A drone's flight controller, 54 x 76 mm and about 27 g with its spacers and screws, rides on four soft mounts of 0.5 N/mm each. This piece lies between the mounts and the spacers and must bring the sprung mass low enough in frequency to keep out rotor vibration at 55 Hz. The M3 screws stand on a 44 x 66 mm rectangle centred on the board, and the piece may not reach beyond the board's outline. It lives in a closed, slightly damp body; 80 are made each year.

This piece is there for its mass. With the board alone, 27 g on 2 N/mm swings at 43 Hz, too near the rotors' 55 Hz to isolate anything. About 75 g brings it to 26 Hz, less than half the disturbing frequency.

The missing 48 g must fit under the board's outline. In stainless steel that takes only 1.5 mm: 54 x 76 x 1.5 mm x 7.9 g/cm³ is about 48 g. Aluminium would need over 4 mm. Stainless steel also needs no coating in damp air.

The plate is laser-cut flat, with 3 mm corners like a small board's and four 3.4 mm clearance holes. Tumbling takes off the burrs.

CAD program (CadQuery, mm):

```python
"""Inertia plate."""

import cadquery as cq

CLEAR_M3 = 3.4
PILOT_L = 54
PILOT_W = 76
PILOT_HOLES = [(x, y) for x in (-22, 22) for y in (-33, 33)]
INERTIA_T = 1.5

BOARD_CORNER = 3

result = (
    cq.Workplane("XY")
    .box(PILOT_L, PILOT_W, INERTIA_T, centered=(True, True, False))
    .edges("|Z")
    .fillet(BOARD_CORNER)
    .faces(">Z")
    .workplane(origin=(0, 0, INERTIA_T))
    .pushPoints(PILOT_HOLES)
    .hole(CLEAR_M3)
)
```
